A hexacopter's two batteries hang in an opening of its lower deck. This part holds them from below. Datum: middle of the underside of its floor, z up, nose toward −y; mm.

- Batteries: together 149 wide, 186 long, 5.7 kg, standing on a 6 mm pad. A hard landing multiplies their weight by seven.
- The deck's underside is at z 23, with M4 nuts at x ±89, y 0 and ±70. Its opening is 158 wide.
- Two pillars meet the floor from below at (±62, −65), with M4 threads. Each pushes up with 430 N in that landing.
- A circuit board hangs 20 below the floor's top face on six spacers, with 4.2 mm shanks, at (±59, ±34) and (0, ±45).
- Salt air; every gram counts.
- 30 a year.

One folded sheet does it: a wide hat section with the batteries in the trough and a flange along each side under the deck. 5052-H32 bends tightly without cracking, so 1.5 mm sheet takes inside radii of 1.5. Laser and press brake need no tooling at this number.

The trough is 156 wide outside, so it lines up with the opening, and 153 inside, which leaves the batteries 2 mm a side. Its length of 216 gives them 15 at each end. The 20 mm flanges put the screws 11 mm outside the walls.

The battery load of 5.7 × 9.81 × 7 = 390 N spreads over the pad. The pillars are harder on the floor: 430 N acts about 14 mm from each wall on thin sheet. That may leave a dent after the hardest landing and has to be tested. Three windows of 50 × 40 on the centre line save weight, clear of the pillars and the board's spacers.

CAD program (CadQuery, mm):

```python
"""Battery tray."""

import math
import cadquery as cq

SEAM = 510  # the arms' axes; this, LOWER_PLATE and TRAY_FLOOR are heights above the ground
M4_HOLE = 4.5
GEAR_X, GEAR_Y = 62, (-65, 135)
GEAR_POINTS = [(x, y) for y in GEAR_Y for x in (-GEAR_X, GEAR_X)]
PLATE_T = 2
BLOCK_H = 38
LOWER_PLATE = SEAM - BLOCK_H / 2 - PLATE_T
TRAY_T, TRAY_FLOOR, TRAY_W, TRAY_L, TRAY_FLANGE = 1.5, 466, 156, 216, 20
TRAY_SCREWS = [(x, y) for x in (-89, 89) for y in (-70, 0, 70)]
STANDOFF_D = 4.2
POWER_SCREWS = [(x, y) for x in (-59, 59) for y in (-34, 34)] + [(0, 45), (0, -45)]


def tray_holes(height):
    screws = cq.Workplane("XY").pushPoints(TRAY_SCREWS + GEAR_POINTS[:2]).circle(M4_HOLE / 2).extrude(height)
    standoffs = cq.Workplane("XY").pushPoints(POWER_SCREWS).circle(STANDOFF_D / 2).extrude(height)
    windows = (
        cq.Workplane("XY")
        .pushPoints([(0, 0), (0, -76), (0, 76)])
        .rect(50, 40)
        .extrude(height)
        .edges("|Z")
        .fillet(10)
    )
    return screws, standoffs, windows


top, x = LOWER_PLATE - TRAY_FLOOR, TRAY_W / 2
side = [(x + TRAY_FLANGE, top), (x - TRAY_T, top), (x - TRAY_T, TRAY_T)], [(x, 0), (x, top - TRAY_T), (x + TRAY_FLANGE, top - TRAY_T)]
hat = [*side[1], *side[0], *[(-u, v) for u, v in reversed(side[1] + side[0])]]
tray = cq.Workplane("XZ", origin=(0, TRAY_L / 2, 0)).polyline(hat).close().extrude(TRAY_L)
for radius, corners in ((TRAY_T, (side[0][2], side[1][1])), (2 * TRAY_T, (side[0][1], side[1][0]))):
    tray = (
        tray.edges("|Y")
        .filter(lambda e: any(math.dist((abs(e.Center().x), e.Center().z), c) < 0.01 for c in corners))
        .fillet(radius)
    )
for holes in tray_holes(top):
    tray = tray.cut(holes)

result = tray
```
